Background: a lid closes the opening over the circuit boards in a drone's roof. Datum: the middle of its recess, x across, y aft, in mm.
- The recess floor is 308 × 187 with R41.5 corners and lies 2 below the roof; the lid's top is flush with the roof.
- The roof is arched: from the centre line to x = 92 it falls 20 at the front and about 16 at the rear.
- The opening inside the ledge is 271 × 150, R23.
- Foam tape, 5 wide and 1.5 thick, lies on the ledge from 1 to 6 outside the opening, and must be squeezed to 1.
- Six M3 screws at x ±86, y −112.5, 0.5 and 112.5.
- It must stay flat on the tape between screws, in rain and in flight at 110 km/h.
- 60 a year.

The lid is a shallow arch that must match the roof and carry details underneath. Printed PA12 gives both without a mould, which 60 a year would hardly repay. It is sanded and painted.

The skin is 1.0 mm thick, because the 2 mm recess has to hold the lid and 1 mm of squeezed foam. Its outline, 305 × 184 mm, leaves 1.5 mm all round.

A skin this thin would lift off the tape between screws, which stand at least 112 mm apart. A rim 1.2 mm thick therefore reaches 8 mm down inside the opening, 1 mm clear of its edge, and stiffens the lid right beside the tape.

Screws alone would crush the foam by however hard they are turned. Under each is a 7 mm pad, 0.97 mm high, which meets the ledge and sets the squeeze. The screw holes are 3.4 mm.

CAD program (build123d, mm):

```python
"""Front hatch, in its place on the drone's body, here called the pod. The middle of its recess lies at x = 0, y = -497.5; z is up, and the roof there is at about z = 659."""

from bisect import bisect
from functools import cache
from build123d import *

RIM = 0.08
LIGHT_WALL = 1.2
POD = [
    (-1350, 66, 496, 58, 495, 61, 484),
    (-1300, 84, 531, 68, 521, 71, 432),
    (-1245, 101, 561, 78, 547, 86, 386),
    (-1175, 118, 590, 87, 572, 104, 344),
    (-1120, 127, 607, 93, 587, 110, 338),
    (-1000, 140, 632, 102, 608, 115, 335),
    (-700, 150, 658, 111, 629, 119, 331),
    (-400, 152, 657, 114, 633, 119, 334),
    (0, 150, 637, 116, 620, 116, 351),
    (200, 146, 627, 115, 613, 112, 370),
    (350, 141, 620, 111, 606, 106, 387),
    (540, 132, 613, 104, 598, 97, 402),
    (700, 117, 606, 93, 590, 85, 414),
    (780, 97, 594, 77, 578, 70, 430),
    (825, 76, 578, 60, 565, 54, 447),
    (855, 54, 561, 42, 551, 39, 469),
]
POD_STATIONS = [-1342, -1332, *range(-1320, -1110, 15), -1105, -1075, -1040, *range(-1000, 700, 50), 700, 730, 756, 780, 800, 816, 830, 843, 855]
SEAM_Z = 490
NOSE_Y = POD[0][0]
POD_END_Y = POD[-1][0]
SHELL = 1.0
HATCHES = FRONT_HATCH, REAR_HATCH, AVIONICS_HATCH = (-650, -345, 92, 40), (-315, 40, 98, 40), (100, 256, 78, 30)  # over the boards, the bay where the packs are loaded, and the autopilot: from, to, half width, corner radius
GASKET_FITTED = 1
HATCH_RIM = 8
LEDGE = 17
JOGGLE = SHELL + GASKET_FITTED
SCREW_IN = 6
HATCH_SCREWS = [(x * (hatch[2] - SCREW_IN), y) for hatch, ys in zip(HATCHES, ((-610, -497, -385), (-275, -137, 0), (130, 226))) for y in ys for x in (1, -1)]


def pin(at, way, d, length):
    return Solid.make_cylinder(d / 2, length, Plane(at, z_dir=way))


def rounded(plane, width, height, radius, depth):
    """A rounded rectangle on the plane, drawn out along the plane's normal."""
    face = Face.make_rect(width, height, plane)
    return Solid.extrude(face.fillet_2d(radius, face.vertices()), plane.z_dir * depth)


def level(x, y, z):
    return Plane((x, y, z))


def cut(*shapes):
    add(list(shapes), mode=Mode.SUBTRACT)


def keep(shape):
    add(shape, mode=Mode.INTERSECT)


def blend(rows, at):
    """The row at this station, on curves that pass through the given rows and never overshoot them."""
    steps = [b[0] - a[0] for a, b in zip(rows, rows[1:])]
    rates = [[(v - u) / h for u, v in zip(a, b)] for a, b, h in zip(rows, rows[1:], steps)]
    slopes = [rates[0], *([3 * (g + h) / ((2 * h + g) / p + (h + 2 * g) / q) if p * q > 0 else 0 for p, q in zip(a, b)] for a, b, g, h in zip(rates, rates[1:], steps, steps[1:])), rates[-1]]
    k = min(max(bisect([r[0] for r in rows], at) - 1, 0), len(steps) - 1)
    h, t = steps[k], (at - rows[k][0]) / steps[k]
    return [(1 + 2 * t) * (1 - t) ** 2 * a + t * (1 - t) ** 2 * h * p + t * t * (3 - 2 * t) * b + t * t * (t - 1) * h * q for a, b, p, q in zip(rows[k], rows[k + 1], slopes[k], slopes[k + 1])]


def pod_arch(y, side, inset=0.0, rim=0.0):
    """Five edges over the upper (side 1) or lower (side -1) half of the pod at y, from +x to -x, inset inside its skin and ending rim short of the seam."""
    _, wide, crown, chine_x, chine_z, belly, keel = blend(POD, y)
    if side > 0:
        corner, middle, up, across = (chine_x, chine_z - SEAM_Z), 2 * crown - chine_z - SEAM_Z, 0.16, 0.07
    else:
        corner, middle, up, across = (belly, (SEAM_Z - keel) * 0.975), (SEAM_Z - keel) * 1.025, 0.36, 0.24
    cage = [Vector(wide, 0), Vector(wide - 0.24 * (wide - corner[0]), 0.55 * corner[1]), Vector(*corner), Vector(0, middle)]
    ways = [(b - a).normalized() for a, b in zip(cage, cage[1:])]
    inward = [Vector(-w.Y, w.X) for w in ways]
    foot = Vector(wide - inset, rim)
    bulge, knee = (cage[k + 1] + (inward[k] + inward[k + 1]) * (inset / (1 + inward[k].dot(inward[k + 1]))) for k in (0, 1))
    peak = Vector(0, middle + inset / inward[2].Y)
    below, above = cage[2] + (cage[1] - cage[2]) * up + inward[1] * inset, cage[2] + (cage[3] - cage[2]) * across + inward[2] * inset
    half = [foot, bulge, below, knee, above]
    points = [Vector(p.X, y, SEAM_Z + side * p.Y) for p in (*half, peak, *(Vector(-p.X, p.Y) for p in half[::-1]))]
    return [Edge.make_bezier(*points[k:k + 3]) for k in range(0, 10, 2)]


def pod_stations(start, end):
    return [start, *(y for y in POD_STATIONS if start + 6 < y < end - 6), end]


@cache
def pod_sheet(side, start, end, outer=0.0, inner=SHELL):
    """The upper or lower half of the pod's skin, between two insets."""
    sections = []
    for y in pod_stations(start, end):
        a, b = pod_arch(y, side, outer, RIM), pod_arch(y, side, inner, RIM)
        sections.append(Wire([Edge.make_line(b[0] @ 0, a[0] @ 0), *a, Edge.make_line(a[-1] @ 1, b[-1] @ 1), *b[::-1]]))
    return Solid.make_loft(sections)


def pod_point(x, y, side, inset=0.0):
    """The point of the deck (side 1) or the belly (side -1) at x, y."""
    hits = (edge.intersect(Plane.YZ.offset(x)) for edge in pod_arch(y, side, inset)[1:4])
    return next(filter(None, hits)).vertex().center()


def pod_spot(x, y, side):
    """The plane that touches the pod there; its normal points out of the pod."""
    at = pod_point(x, y, side)
    way = -pod_arch(y, side)[2].tangent_at(at)
    return Plane(at, way, way.cross(pod_point(x, y + 2, side) - pod_point(x, y - 2, side)) * side)


def hatch_plan(hatch, grow):
    start, end, half, radius = hatch
    return rounded(level(0, (start + end) / 2, 600), 2 * (half + grow), end - start + 2 * grow, radius + grow, 80)


def deck(hatch, outer, inner):
    """A layer of the deck round a hatch, between two insets."""
    return pod_sheet(1, hatch[0] - 50, hatch[1] + 60, outer, inner)


def hatch_seats(start=NOSE_Y, end=POD_END_Y):
    return [pod_spot(x, y, 1) for x, y in HATCH_SCREWS if start < y < end]


def hatch_holes(seats):
    return [pin(seat.origin + seat.z_dir * 4, -seat.z_dir, 3.4, 10) for seat in seats]


def hatch_pads(seats):
    """A lid's screws draw these down on the ledge, which sets the gasket's squeeze."""
    return [pin(seat.origin - seat.z_dir * SHELL / 2, -seat.z_dir, 7, JOGGLE - SHELL / 2 - 0.03) for seat in seats]


hatch = FRONT_HATCH

seats = hatch_seats(*hatch[:2])
with BuildPart() as lid:
    add(deck(hatch, 0, SHELL))
    keep(hatch_plan(hatch, 0))
    add(deck(hatch, SHELL / 2, SHELL + HATCH_RIM) & (hatch_plan(hatch, -LEDGE - 1) - hatch_plan(hatch, -LEDGE - 1 - LIGHT_WALL)))
    add(hatch_pads(seats))
    cut(*hatch_holes(seats))

result = lid.part
```
